- Job: the lowest bar of one leaf of a clear front guard, beside the opening where a conveyor enters a robot cell.
- Ends: two corner blocks, 40 × 20, their facing sides 235 apart. From each block two tenons of 3.9 × 15.9 reach out 8 mm, 7 mm either side of the middle across the 40 mm width, and an M6 screw enters 14 mm on the middle line.
- Above: a 6 mm polycarbonate pane stands in the bar and must lap it by at least 8 mm.
- Behind, on the cell side: a steel tab takes one M6 screw, 40 mm from the end next to the conveyor. The screw reaches about 11 mm into the bar and must not be reachable from outside.
- Load: someone leans on it with 300 N.
- 150 a year.

I use slotted guard profile in 6063-T6, 40 × 20, the size of the corner blocks, so the joints end flush. One extrusion can supply every bar of such a guard, and each length is only sawn, drilled and tapped in a jig, and anodised.

The section does most of the work. Its slot is 6.6 wide and 9 deep, so the pane has play and stands on the floor with a 9 mm lap. A 5 mm port on the centre line is tapped M6, 18 deep, at both ends. Two chambers of 4 × 16 beside it take the tenons, which stop the bar from twisting round its single screw.

The tab's thread is blind, 14 deep from the cell side, so the guard can't be undone from outside. Leaning 300 N on the middle gives 17.6 N m, or about 9 MPa.

CAD program (OpenSCAD, mm):

```openscad
// Short bottom bar, drawn along z about its own middle: the pane's side is +x, the cell side +y, the end next to the conveyor -z.

$fn = 96;
eps = 0.01;

M6 = 6;
PITCH = 1;

FRAME_Y = 865;  // half width
TUBE = 100;
OPEN_Y = FRAME_Y - TUBE;
TAB_LONG = 25;
SLOT_W = 6.6;  // guard profile
SLOT_DEPTH = 9;
SKIN = 2;
PORT_D = 5;
FRONT_BAR = 40;
FRONT_DEPTH = 20;
FRONT_Y = OPEN_Y - TAB_LONG;
FRONT_SPLIT = 100;
FRONT_NOTCH = 365;
TAB_INSET = 40;  // from the inner end of the bottom bar
CHAMBER = [4, FRONT_DEPTH - 2 * SKIN];
CHAMBER_X = 7;

length = FRONT_Y - (FRONT_SPLIT + FRONT_NOTCH) - FRONT_BAR;

// Threaded hole up along z from the origin, with its core drilled two pitches deeper
module tapped(size, tap_depth) {
    d = size - PITCH;
    depth = tap_depth + 2 * PITCH;
    rotate_extrude()
        polygon([
            [0, -eps], [size / 2, -eps], [size / 2, tap_depth],
            [d / 2, tap_depth], [d / 2, depth], [0, depth + 0.3 * d]
        ]);
}

module guard_section(width, depth) {
    floor_x = width / 2 - SLOT_DEPTH;
    difference() {
        offset(r = 2) square([width - 4, depth - 4], center = true);
        for (i = [-1, 1]) {
            translate([i * (floor_x + (SLOT_DEPTH - SKIN) / 2), 0])
                square([SLOT_DEPTH - SKIN, depth - 2 * SKIN], center = true);
            translate([i * width / 2, 0])
                square([4 * SKIN, SLOT_W], center = true);
            translate([i * CHAMBER_X, 0])
                square(CHAMBER, center = true);
        }
        circle(d = PORT_D);
    }
}

// The port serves as the core hole of both threads
module end_threads(length, depth = 18) {
    for (k = [-1, 1])
        translate([0, 0, k * (length / 2 - (depth - eps) / 2)])
            cylinder(d = M6, h = depth + eps, center = true);
}

// Blind, so that a window comes off only from inside the cell.
module tab_thread(depth, z) {
    translate([0, depth / 2, z])
        rotate([90, 0, 0])
            tapped(M6, depth / 2 + 4);
}

difference() {
    linear_extrude(height = length, center = true)
        guard_section(FRONT_BAR, FRONT_DEPTH);
    end_threads(length);
    tab_thread(FRONT_DEPTH, -(length / 2 - TAB_INSET));
}
```
